Please design the bare leaf of a large cabinet door, hinged on its right.

Datum: the hinge seam at the bottom of the opening, on the leaf's outer face. The leaf fills 1,025 mm to the left, up to the next leaf's seam, and 2,000 mm upward. Leave 2 mm to every seam.

- Hinges at z = 276, 1,004, 1,365 and 1,731. Each has an M6 screw from behind, 14 mm from the seam, and 5 mm pegs 25 mm above and below. Together they carry 80 kg.
- Handle: its body, 62 × 160 mm, goes through the leaf, centred 925 mm from the hinge seam at z = 881. Two M4 screws from behind, 170 mm apart, one above the other.
- A foam gasket on the back closes on a frame face 22 mm behind the datum.

A separate stiffener is welded on near the free edge. Gusts pull with 563 Pa. Outdoors, no openings for air. 300 a year.

A shallow tray suits a door this large: one sheet with its four edges folded inward, which stiffens the rim and hides the cut edges. Steel DC01 folds to a tight 2 mm inside radius and takes the stiffener's welds and powder coating.

Outside, the tray is 1,021 × 1,996 mm, so 2 mm stays free at every seam. The folds are 18 mm deep and stop 4 mm before the frame's face, so only the gasket touches it. They also end 4 mm short of each corner, which lets both bends run out freely.

At 2 mm thick the leaf weighs about 33 kg, well within the hinges' 80 kg, and leaves a margin for handle and stiffener.

The laser cuts outline and openings in one pass. Each hinge gets a 6.6 mm hole for its screw and two of 5.5 mm for the pegs, which carry the weight in shear. The handle's opening is 62.4 × 160.4 mm, with 4.5 mm screw holes above and below it.

CAD program (OpenSCAD, mm):

```openscad
// HV right leaf.

$fn = 96;
eps = 0.01;

function row(count, pitch, middle = 0) =
    [for (k = [0 : count - 1]) middle + (k - (count - 1) / 2) * pitch];

// clearance holes for M4, M5 and M6
CLEAR_4 = 4.5;
CLEAR_5 = 5.5;
CLEAR_6 = 6.6;
SKIN = 2;
DOOR_H = 2000;
GAP = 2;
DOOR_X = 210;
LEAF_W = 650;
MULLION_W = 200;
SERVICE_W = 550;
MULLION_X = DOOR_X + 2 * LEAF_W;
JAMB_X = MULLION_X + MULLION_W + SERVICE_W;
HV_LEAF_W = (JAMB_X - DOOR_X) / 2;
LEAF_FOLD = 18;
HINGE_Z = [276, 1004, 1365, 1731];
HINGE_SCREW_X = 14;
HINGE_PEGS = row(2, 50);  // pegged, and screwed from behind
HANDLE_IN = 100;  // from the latch seam
SPINDLE_Z = 929;
DISH_DROP = 48;  // the dish's middle lies under the spindle
DISH_CUP = [62, 160];
DISH_SCREWS = [for (z = row(2, 170, -DISH_DROP)) [0, z]];

// A rectangle from the origin with its two lower corners rounded.
module round_bottom(w, h, r) {
    hull() {
        for (x = [r, w - r]) translate([x, r]) circle(r);
        translate([0, h - 1]) square([w, 1]);
    }
}

// The section of a sheet folded up at both ends; radius is the inside one.
module folded(w, depth, t, radius) {
    difference() {
        round_bottom(w, depth, radius + t);
        translate([t, t]) round_bottom(w - 2 * t, depth, radius);
    }
}

// A panel with its face on y = 0 and four flanges toward +y.
module tray(x, z, depth, t, radius) {
    notch = radius + t;
    translate([x[0], 0, z[0] + notch])
        linear_extrude(z[1] - z[0] - 2 * notch)
            folded(x[1] - x[0], depth, t, radius);
    translate([x[1] - notch, 0, z[0]])
        rotate([0, -90, 0])
            linear_extrude(x[1] - x[0] - 2 * notch)
                folded(z[1] - z[0], depth, t, radius);
}

// A hole through the skin.
module drill(d, x, z) {
    translate([x, -eps, z])
        rotate([-90, 0, 0])
            cylinder(d = d, h = SKIN + 2 * eps);
}

// Behind the four hinge leaves at x.
module hinge_holes(x) {
    for (z = HINGE_Z) {
        drill(CLEAR_6, x, z);
        for (peg = HINGE_PEGS) drill(CLEAR_5, x, z + peg);
    }
}

// The dish's cup and its screws.
module dish_holes(x) {
    cup = [DISH_CUP[0] + 0.4, DISH_CUP[1] + 0.4];
    translate([x - cup[0] / 2, -eps, SPINDLE_Z - DISH_DROP - cup[1] / 2])
        cube([cup[0], SKIN + 2 * eps, cup[1]]);
    for (p = DISH_SCREWS) drill(CLEAR_4, x + p[0], SPINDLE_Z + p[1]);
}

// Hinged on its right, and carries the handle.
module door_leaf(wide) {
    difference() {
        tray([GAP - wide, -GAP], [GAP, DOOR_H - GAP], LEAF_FOLD, SKIN, SKIN);
        hinge_holes(-HINGE_SCREW_X);
        dish_holes(HANDLE_IN - wide);
    }
}

door_leaf(HV_LEAF_W);
```
